This is the lower front of a hospital robot's body, which bumps into furniture and is wiped with disinfectant every day. From the middle of its lower edge, the side panels' outer faces lie 173 mm to each side; they are of steel 1.2 mm thick and start 15 mm behind the front face. A horizontal floor plate, cut to follow the inside, closes the top with its upper face 101 mm up. A depth camera looks out 31 mm above the lower edge: its lenses span 58 mm across and 8 mm in height, lie 7 mm behind the front face, and need a clear view of 45° to every side through a dark pane fitted from inside. Yearly need: 200.

The nose has to join the side panels without a step and leave nothing sharp at the front. I make it from one strip of 1.2 mm DC01, the same thickness as the sides, so the butt welds can be ground flush.

Both ends are rolled to a 15 mm outside radius. The curve finishes exactly where the side panels begin, so each weld lies at the end of the bend and not in it. The strip is 101 mm high, level with the floor plate that is welded inside its top edge.

The window is 77 × 29 mm, centred on the camera. That leaves 9.5 mm beside the outer lenses and 10.5 mm above and below; at 7 mm depth the view is free to more than 50°. The laser cuts it in the flat, well away from the rolled ends. Edges are brushed before welding, and powder coat follows.

The part in CadQuery (millimetres):

```python
"""Body nose."""

import math

import cadquery as cq

SKIN_T = 1.21
WIDTH = 346
SKIRT_Z = 100
SLOT_LOW = 201
INNER_X = WIDTH / 2 - SKIN_T
NOSE_R = 15
WINDOW = (77, 29)
WINDOW_Z = 131

corner_x = WIDTH / 2 - NOSE_R
outer_d = NOSE_R * math.sqrt(0.5)
inner_d = (NOSE_R - SKIN_T) * math.sqrt(0.5)

nose = (
    cq.Workplane("XY")
    .moveTo(-WIDTH / 2, NOSE_R)
    .threePointArc((-corner_x - outer_d, NOSE_R - outer_d), (-corner_x, 0))
    .lineTo(corner_x, 0)
    .threePointArc((corner_x + outer_d, NOSE_R - outer_d), (WIDTH / 2, NOSE_R))
    .lineTo(INNER_X, NOSE_R)
    .threePointArc((corner_x + inner_d, NOSE_R - inner_d), (corner_x, SKIN_T))
    .lineTo(-corner_x, SKIN_T)
    .threePointArc((-corner_x - inner_d, NOSE_R - inner_d), (-INNER_X, NOSE_R))
    .close()
    .extrude(SLOT_LOW - SKIRT_Z)
)
window = (
    cq.Workplane("XZ")
    .center(0, WINDOW_Z - SKIRT_Z)
    .rect(*WINDOW)
    .extrude(-SKIN_T)
)

result = nose.cut(window)
```
